Please design the shell of an LC fibre plug: it slides into a port, locks, and comes free when its latch is pressed. Datum: nose face and fibre axis, mm.

- Port: outside 4.47 square, 5.635 high over a latch root 3.3 wide; nose bore 3.1, 3.35 deep. Catch at 8.6, 4.3 wide, top 5.05 above the axis; it must drop to 3.55 when the latch's end, near 14.5 and 7 above the axis, is pushed down.
- Ferrule holder: 60° cone, 1.9 across at 3.15, on a hexagon 2.6 over flats ending at 5.3. It is sprung forward, slides back 1.4 and must not turn.
- Rear body: spigot 3.3 square at 12.15, narrowing forward 0.5° a side to its end at 6.7. Behind it is a collar 4.47 square, from 12.15 to 14. Its side keys are 1.7 high, up to 4.25 across, with square backs at 9.6.

Pull: 40.5 N from keys to catch. V-0 plastic, -20 to 70 °C, melt below 300 °C. 800,000 a year.

The latch decides the material: it must flex 1.5 mm at the catch, be V-0 and run on our presses. I choose V-0 polyamide 6, injection moulded.

The gap under the latch reaches forward to 2.2 mm from the nose, which gives a longer neck. The neck is about 0.66 mm at its thinnest, and nearly straight so that it resists buckling under the pull. The catches are wedges with square backs, 1.1 mm high.

Inside, a conical seat stops the holder and a hexagon 2.8 mm over flats keeps it from turning. Behind it a 3.35 mm square socket takes the spigot. Two windows, 1.4 by 1.8 mm, catch the keys and leave 2.5 mm of wall behind them. A slit 1.4 mm wide in the underside lets the walls spread as the keys pass.

The mould parts on the latch's middle plane, so gap, catches and windows open sideways; slides from both ends form the bores and the slit. The gate sits in a well 0.2 mm deep, so its stub stays off the port's floor.

CAD program (FreeCAD, mm):

```python
"""Housing."""

from math import cos, radians, sin, tan

import FreeCAD as App
import Part
from FreeCAD import Vector

DRAFT = 0.5
TAPER = 2 * tan(radians(DRAFT))  # on a diameter
PLAY = 0.1
FRAME, FRAME_R, FRAME_L = 4.47, 0.4, 12.1
NOSE_D, NOSE_L, NOSE_CHAMFER = 3.1, 3.35, 0.25
ROOT_X, ROOT_W, ROOT_Z = 1.15, 3.3, 3.4
CATCH_X, EAR_W, EAR_Z, LEVER_W, LATCH_RISE = 8.6, 4.3, 5.05, 2.3, 14
FERRULE_OUT = 4.95
TIP_X = CATCH_X - 10.4
TOP = FRAME / 2
GAP_X, GAP, KNEE = 2.4, 0.4, (4.0, 2.95)  # the gap runs on under the root, so that polyamide bends over a longer neck
NECK_X, NECK_R, LATCH_R = 3.0, 5, 0.3
UNDER_RISE = 12  # the underside rises less than the back, so that the neck thickens toward the ears
EAR_X, EAR_FLAT = 6.6, 0.25  # the ears are wedges, which go down to 3.5 over the axis and pass under the port's ribs
LEVER_X, LEVER_RAMP_END, LEVER_END, PAD_X, PAD_Z = 7.0, 7.9, 11.6, 12.2, 6.25
PAD_END, TIP, TIP_T, HEEL_Z = 13.0, (14.5, 7.05), 0.45, 5.3  # the duplex clip's trigger pushes the tip down, until the heel lands on the rear body's collar
WINDOW_X, WINDOW_L, WINDOW_H = 8.9, 1.4, 1.8  # high enough for keys of polyamide to bear the cord's pull
THROAT_D, SOCKET_X, SOCKET, SOCKET_R = 2.3, 6.2, 3.35, 0.4
SLIT_W, SLIT_L, SLIT_R = 1.4, 6.8, 0.6  # in the underside, so that the walls spread over the keys
WELL_X, WELL_R, WELL_DEPTH = 4.0, 3, 0.2  # keeps the gate's stub off the port's floor
HOLDER_X = TIP_X + FERRULE_OUT
HOLDER_FACE, CONE, CONE_L, HEX, HEX_TURN = 1.9, 30, 1.15, 2.6, 15  # the hexagon stands askew, so that its corners lie within the square socket
CONE_D = HOLDER_FACE + 2 * CONE_L * tan(radians(CONE))
AXIS = Vector(1, 0, 0)


def rounded(corners):
    """A closed wire around corners of (point, radius); radius 0 leaves a corner sharp."""
    bends = []
    for i, (point, radius) in enumerate(corners):
        if not radius:
            bends.append((point, None, point))
            continue
        before = (corners[i - 1][0] - point).normalize()
        after = (corners[(i + 1) % len(corners)][0] - point).normalize()
        half = before.getAngle(after) / 2
        reach = radius / tan(half)
        middle = point + (before + after).normalize() * (radius / sin(half) - radius)
        bends.append((point + before * reach, middle, point + after * reach))
    edges = []
    for i, (start, middle, end) in enumerate(bends):
        edges.append(Part.LineSegment(bends[i - 1][2], start).toShape())
        if middle is not None:
            edges.append(Part.Arc(start, middle, end).toShape())
    return Part.Wire(edges)


def side_view(outline, width, radii={}):
    """Extrudes an outline of (x, z) over the width, centred, with radii at some of its corners."""
    wire = rounded([(Vector(x, -width / 2, z), radii.get((x, z), 0)) for x, z in outline])
    return Part.Face(wire).extrude(Vector(0, width, 0))


def turned(*outline):
    """Revolves an outline of (x, diameter) about the fibre's axis."""
    points = [Vector(x, d / 2, 0) for x, d in outline]
    return Part.Face(Part.makePolygon(points + points[:1])).revolve(Vector(0, 0, 0), AXIS, 360)


def coned_hexagon(flats, start, end):
    """The holder's flange, or with more across the flats its seat and guide in the housing."""
    r = flats / cos(radians(30)) / 2
    angles = [radians(HEX_TURN + 60 * i) for i in range(6)]
    points = [Vector(start, r * cos(a), r * sin(a)) for a in angles]
    hexagon = Part.Face(Part.makePolygon(points + points[:1])).extrude(AXIS * (end - start))
    return hexagon.common(
        turned((HOLDER_X, 0), (HOLDER_X, HOLDER_FACE), (HOLDER_X + CONE_L, CONE_D), (end, CONE_D), (end, 0))
    )


def nose_bore():
    return Part.makeCone(NOSE_D / 2, (NOSE_D - TAPER * NOSE_L) / 2, NOSE_L, Vector(0, 0, 0), AXIS)


def socket_outline(x, flare=0):
    """The square socket's section at x, wider by flare on every side."""
    h = SOCKET / 2 + flare
    return rounded([(Vector(x, y, z), SOCKET_R + flare) for y, z in [(-h, -h), (h, -h), (h, h), (-h, h)]])


def rear_bore():
    """The housing's room behind the nose bore: throat, seat and hexagon, square socket, slit."""
    throat = Part.makeCylinder(THROAT_D / 2, CONE_L, Vector(NOSE_L, 0, 0), AXIS)
    seat = coned_hexagon(HEX + 2 * PLAY, NOSE_L, SOCKET_X)
    socket = Part.makeLoft(
        [socket_outline(FRAME_L), socket_outline(SOCKET_X, -TAPER / 2 * (FRAME_L - SOCKET_X))], True, True
    )
    lead_in = Part.makeLoft(
        [socket_outline(FRAME_L, PLAY), socket_outline(FRAME_L - 2 * PLAY, -PLAY)], True, True
    )
    slit_end = SLIT_W - TAPER * SLIT_L
    slit = Part.Face(rounded([
        (Vector(FRAME_L, -SLIT_W / 2, -TOP), 0),
        (Vector(FRAME_L, SLIT_W / 2, -TOP), 0),
        (Vector(FRAME_L - SLIT_L, slit_end / 2, -TOP), SLIT_R),
        (Vector(FRAME_L - SLIT_L, -slit_end / 2, -TOP), SLIT_R),
    ])).extrude(Vector(0, 0, TOP))
    return throat.fuse(seat).fuse(socket).fuse(lead_in).fuse(slit)


def risen(start, x, rise=LATCH_RISE):
    """The point at x on a line that rises with the latch from start."""
    return x, start[1] + (x - start[0]) * tan(radians(rise))


neck, ear_top, ear_foot = (NECK_X, ROOT_Z), (CATCH_X, EAR_Z), risen(KNEE, CATCH_X, UNDER_RISE)

# root and neck; the root reaches down into the frame's wall
latch = side_view(
    [
        (ROOT_X, TOP - GAP), (GAP_X, TOP - GAP), (GAP_X, TOP + GAP), KNEE, ear_foot,
        risen(neck, CATCH_X), neck, (ROOT_X, ROOT_Z),
    ],
    ROOT_W,
    {KNEE: NECK_R, neck: NECK_R, (ROOT_X, ROOT_Z): LATCH_R},
)
latch = latch.cut(
    Part.makeCylinder(GAP / 2, ROOT_W, Vector(GAP_X, -ROOT_W / 2, TOP + GAP / 2), Vector(0, 1, 0))
)

ears = side_view(
    [risen(KNEE, EAR_X, UNDER_RISE), ear_foot, ear_top, (CATCH_X - EAR_FLAT, EAR_Z)],
    EAR_W,
)

# lever, pad and tip
lever = side_view(
    [
        risen(neck, LEVER_X), ear_foot, (PAD_X, HEEL_Z), (TIP[0], TIP[1] - TIP_T), TIP, (PAD_END, PAD_Z), (PAD_X, PAD_Z),
        risen(ear_top, LEVER_END), risen(ear_top, LEVER_RAMP_END),
    ],
    LEVER_W,
    {TIP: LATCH_R / 2, (PAD_X, PAD_Z): LATCH_R / 2},
)

window = Part.makeBox(WINDOW_L, FRAME, WINDOW_H, Vector(WINDOW_X - WINDOW_L / 2, -FRAME / 2, -WINDOW_H / 2))
well = Part.makeCylinder(WELL_R, FRAME, Vector(WELL_X, -FRAME / 2, WELL_DEPTH - TOP - WELL_R), Vector(0, 1, 0))

frame = Part.makeBox(FRAME_L, FRAME, FRAME, Vector(0, -TOP, -TOP))
frame = frame.makeFillet(FRAME_R, [e for e in frame.Edges if e.BoundBox.XLength > FRAME_L / 2])
frame = frame.makeChamfer(NOSE_CHAMFER, [e for e in frame.Edges if e.BoundBox.XMax < 0.01])

housing = (
    frame.fuse(latch)
    .fuse(ears)
    .fuse(lever)
    .removeSplitter()
    .cut(nose_bore())
    .cut(rear_bore())
    .cut(window)
    .cut(well)
    .removeSplitter()
)

result = housing
Part.show(result)
```
